When an electrician switches off a load center's main breaker and removes the inner cover, the supply lugs are still live at 240 V. This part keeps them covered.

Positions are from the centre of the breaker's front face: y towards the supply end, depth towards the wall.

- Case: 114 mm wide, ending at y = 89
- Lug pockets: at x = 0 and ±38.1, 26 mm wide, open through the end face from 3 to 47 mm deep
- Tool ports: 20 mm holes in the front face over the lugs, at y = 73
- Cables: up to 20 mm over the insulation, leaving through the end face 21 mm deep
- Catches: a notch in each side of the case at y = 76, 10.2 mm wide, 1.5 mm deep, from 15 to 22 mm deep
- Room: the inner cover's insert reaches y = 62.2 on the front face; beyond it, 19 mm is free in front
- Goes on by hand with the cables connected, and comes off again for wiring
- Must not feed a fire
- 10,000 a year

Two faces of the breaker give access to the live lugs: the front, through the tool ports, and the end, where the cables enter. The shield is therefore an L, a roof over the ports and a skirt down the end face.

The roof starts at y = 63, at the ports' edge and 0.8 mm clear of the insert. The skirt reaches 47.5 mm deep, just past the pockets' floor. Its three slots are open at the tip, so it slides on over connected cables. They are 22 mm wide at the cable's axis, 1 mm clear on each side. Behind each cable 16 mm of slot stays open, where a fingertip could reach the lug, so the cover is complete only with a strip across the case's end. The strip is a separate piece of the same polycarbonate, 114 x 25 x 1.5 mm, asked of the designer of the breaker's assembly. It is glued on from 32 to 57 mm deep, after the lugs have been slid in there and before wiring, and leaves 1 mm open behind a 20 mm cable. To clear it, the skirt stands 2.2 mm off the case's end at the roof and 2.7 mm at its tip, too little for a finger, and the roof reaches out with it to y = 93.7.

Two arms, 2.1 mm thick, snap about 0.7 mm into the case's notches. Over 16 mm of length that strains them 1.5 x 2.1 x 0.7 / 16² = 0.9 %, which polycarbonate takes repeatedly. The flame-retardant grade also insulates.

Windows in the roof let the mould's cores form the barbs without slides; they lie over solid case, outside the pockets. The roof is 2.5 mm thick; draft thins the skirt from 2.5 to 1.5 mm.

CAD program (CadQuery, mm):

```python
"""Line shield. Covers the lugs that stay live with the main off; z = 0 is its outside, and its skirt goes on over the fitted cables."""

import cadquery as cq

BREAKER_SIZE = (114, 178, 60)
POLE = 38.1
POLES = (-POLE, 0, POLE)
TERMINAL_TOP = 20
SHIELD_FROM, SHIELD_SKIRT, SHIELD_SLOT = 63, 50, 22  # cover of the supply terminals
CATCH_Y, CATCH_W, CATCH_DEPTH = 76, 10, 15  # its arms snap into notches in the breaker's sides
WALL = 2.5
LUG_AXIS = 19
DRAFT = 0.6
JOINT = 0.2
STRIP_ROOM = 2  # for a separate 1.5 mm strip, glued across the case's end behind the cables


def block(x, y, w, l, start, end, draft=DRAFT):
    """A moulded wall or opening that narrows from its start to its end."""
    base = cq.Plane(origin=(x, y, start), xDir=(1, 0, 0), normal=(0, 0, end - start))
    return cq.Workplane(base).rect(w, l).extrude(abs(end - start), taper=draft)


def shield_windows(body):
    """Openings over the barbs."""
    for s in (-1, 1):
        body = body.cut(
            block(s * (BREAKER_SIZE[0] / 2 - 1.7), CATCH_Y, 4.2, CATCH_W + 1, 0, WALL + CATCH_DEPTH + JOINT)
        )
    return body


side, end, catch = BREAKER_SIZE[0] / 2, BREAKER_SIZE[1] / 2 + STRIP_ROOM + JOINT, WALL + CATCH_DEPTH
cable = WALL + BREAKER_SIZE[2] - TERMINAL_TOP - LUG_AXIS

shield = (
    cq.Workplane("XY", origin=(0, SHIELD_FROM, 0))
    .box(2 * side + 6, end + WALL - SHIELD_FROM, WALL, centered=(True, False, False))
    .union(block(0, end + WALL / 2, 2 * side, WALL, WALL, SHIELD_SKIRT))
)

slots = (
    cq.Sketch()
    .push([(x, (cable - SHIELD_SLOT / 2 + SHIELD_SKIRT) / 2) for x in POLES])
    .trapezoid(SHIELD_SLOT + 1, SHIELD_SKIRT - cable + SHIELD_SLOT / 2, 89, angle=180)
    .reset()
    .vertices("<Y")
    .fillet(SHIELD_SLOT / 2 - 1)
)
shield = shield.cut(cq.Workplane("XZ").placeSketch(slots).extrude(-end - WALL))

for s in (-1, 1):
    shield = shield.union(block(s * (side + 0.8), CATCH_Y, 3.4, CATCH_W, WALL, catch + 5))
shield = shield.cut(block(0, CATCH_Y, 2 * side + 2, 2 * CATCH_W, catch + 5, catch + 1, 25))  # lead-in of the barbs
shield = shield_windows(shield)

result = shield
```
